In a micro servo's gear train, this gear passes torque from an 8-tooth pinion of module 0.4, 6.6 mm to one side, to a 21-tooth wheel of module 0.5, 7.25 mm to the other, all at 20°. The driving pinion is 4.12 mm across its tips and has a profile shift of +0.25 module; the driven wheel is 10.95 mm across and has a shift of -0.3 module. The gear between them spins freely on a fixed 1.2 mm steel pin. Measured from its underside, the driving pinion spans -0.2 to 2.1 mm and the driven wheel 2.3 to 6.0; a faster gear on the same pin supports it at 0 on a collar 2.1 mm across, a fixed seat faces it at 6.25, a wheel 10.8 mm across on the driving axis has its top at -0.2, and a fixed post 3.6 mm across rises along the driven axis. The driven wheel may see 0.28 N m; the body is 13.2 mm wide outside, the parts are greased, and 200,000 are needed a year.

The two centre distances settle the teeth: 33 in all at module 0.4 leaves a 25-tooth wheel, and 29 at module 0.5 leaves an 8-tooth pinion. Both are moulded as one piece in glass-filled nylon.

The wheel is 2.1 mm high, which fills the height of its driver and stays 0.2 mm under the driven wheel. The pinion runs from there to 6.0 mm, the full face of its mate, because it carries 0.28 / 0.00525 = 53 N. A positive profile shift thickens its roots and leaves about 1 mm of nylon round the bore.

The bore is 1.24 mm, for 0.04 mm of play on the pin. A collar 2.1 mm across and 0.1 high keeps rubbing at the top to a small radius. Under the wheel, a ring-shaped relief 0.6 mm deep thins the web and sinks the marks of three pin gates.

The model, in FreeCAD:

```python
"""Third gear."""

import math
import FreeCAD as App
import Part
from FreeCAD import Vector

INSIDE_R = 0.25
LEAD_IN = 0.2
# module, teeth, shift, addendum, dedendum, thinning
WHEEL_3 = (0.4, 25, -0.25, 0.95, 1.1, 0.04)
PINION_3 = (0.5, 8, 0.3, 1, 1.1, 0.02)
PRESSURE_ANGLE = 20
WHEEL_3_H = 2.1
GEAR_3_H = 6.1
COLLAR_D, COLLAR_H = 2.1, 0.1  # thrust collar on top of the pinion
WEB_3 = (2, 3.4, 0.6)
PIN_D = 1.2
GEAR_PLAY = 0.04
GEAR_BORE = PIN_D + GEAR_PLAY


def polar(r, angle, z):
    return Vector(r * math.cos(math.radians(angle)), r * math.sin(math.radians(angle)), z)


def spline(points):
    curve = Part.BSplineCurve()
    curve.interpolate(points)
    return curve.toShape()


def teeth(gear, toward, z):
    """Involute teeth with round roots. A wheel has a tooth, a pinion a gap, in the direction of its mate."""
    module, count, shift, addendum, dedendum, thinning = gear
    alpha, step = math.radians(PRESSURE_ANGLE), 360 / count
    base = module * count / 2 * math.cos(alpha)
    tip = module * (count / 2 + shift + addendum)
    root = module * (count / 2 + shift - dedendum)
    start = max(base, root + 0.25 * module)
    involute = lambda a: math.tan(a) - a
    half = lambda r: math.degrees((math.pi / 2 + 2 * shift * math.tan(alpha) - thinning) / count + involute(alpha) - involute(math.acos(base / r)))
    radii = [start + (tip - start) * share for share in (0, 0.15, 0.4, 0.7, 1)]
    edges = []
    for k in range(count):
        a = toward + step * (k + (0.5 if shift > 0 else 0))
        edges += [
            spline([polar(r, a - half(r), z) for r in radii]),
            Part.Arc(polar(tip, a - half(tip), z), polar(tip, a, z), polar(tip, a + half(tip), z)).toShape(),
            spline([polar(r, a + half(r), z) for r in reversed(radii)]),
            Part.Arc(polar(start, a + half(start), z), polar(root, a + step / 2, z), polar(start, a + step - half(start), z)).toShape(),
        ]
    return Part.Face(Part.Wire(edges))


def relief(inner, outer, depth):
    """A drafted, round-cornered groove in the underside of a gear."""
    groove = Part.makeCone(outer, outer - 0.15, depth).cut(Part.makeCone(inner, inner + 0.15, depth))
    top_edges = [e for e in groove.Edges if e.BoundBox.ZMin > depth - 0.01]
    return groove.makeFillet(INSIDE_R, top_edges)


wheel_h = WHEEL_3_H
height = GEAR_3_H

wheel = teeth(WHEEL_3, 180, 0).extrude(Vector(0, 0, wheel_h))
pinion = teeth(PINION_3, 0, wheel_h).extrude(Vector(0, 0, height - wheel_h - COLLAR_H))
collar = Part.makeCylinder(COLLAR_D / 2, COLLAR_H, Vector(0, 0, height - COLLAR_H))
gear = wheel.fuse(pinion).fuse(collar).removeSplitter()

r = GEAR_BORE / 2
gear = gear.cut(Part.makeCylinder(r, height))
gear = gear.cut(Part.makeCone(r + LEAD_IN, r, LEAD_IN))
gear = gear.cut(relief(*WEB_3))

result = gear
Part.show(result)
```
